Where a wafer cassette's foot has an inside corner between a cross bar and a rail, a pin on the platform fixes its place. There are four such corners, so 480 pins a year.

Datum: the pin's axis at the platform's surface. The bar's face and the rail's face each lie 4.25 mm away, at right angles. Both are plastic and 5 mm high, and they stand on the platform. The cassette comes down by hand, already guided to within 1 mm, and must end up within 0.3 mm of true either way. Its weight, 25 N, rests on the platform and not on the pins.

The platform is aluminium, with a blind hole reamed to 5.00 mm, 4.5 deep. The pin must stay in it without glue. Clean-room air; wiped with isopropanol and water.

The pin must first catch, then locate. Its body is 8 mm across, which leaves 0.25 mm to each face. Only the lowest 1 mm is straight. Above it a cone leaning 30 degrees draws in 1.7 mm a side over 3 mm of height, more than the 1 mm by which the cassette can still be off. Total height is 4 mm, so the pin stays below the 5 mm bar and rail and never carries a seated cassette.

The shank is 5.03 mm, a 0.03 mm press in the reamed hole, with a 0.3 mm chamfer to start it. It is 4 mm long in a 4.5 mm hole, so the body's shoulder seats on the platform and sets the height.

303 stainless turns cleanly and, once passivated, stands the wiping. Shank and body are turned in one chucking, which keeps them concentric; the pin is then held by its shank for the cone.

The model, in build123d:

```python
"""Locating pin, drawn upside down: from the platform's surface at Z = 0 the shank points to +Z, the body and cone to -Z."""

from build123d import *

LOCATOR_D = 8
LOCATOR_H = 4
LOCATOR_LEAD = 3
LOCATOR_CONE = 30
SHANK_D = 5
SHANK_L = 4
SHANK_TIGHT = 0.03
SHANK_CHAMFER = 0.3
STANDING = (Align.CENTER, Align.CENTER, Align.MIN)
HANGING = (Align.CENTER, Align.CENTER, Align.MAX)

with BuildPart() as pin:
    Cylinder((SHANK_D + SHANK_TIGHT) / 2, SHANK_L, align=STANDING)
    chamfer(pin.edges().sort_by(Axis.Z)[-1], SHANK_CHAMFER)
    Cylinder(LOCATOR_D / 2, LOCATOR_H - LOCATOR_LEAD, align=HANGING)
    extrude(pin.faces().sort_by(Axis.Z)[0], LOCATOR_LEAD, taper=LOCATOR_CONE)

result = pin.part
```
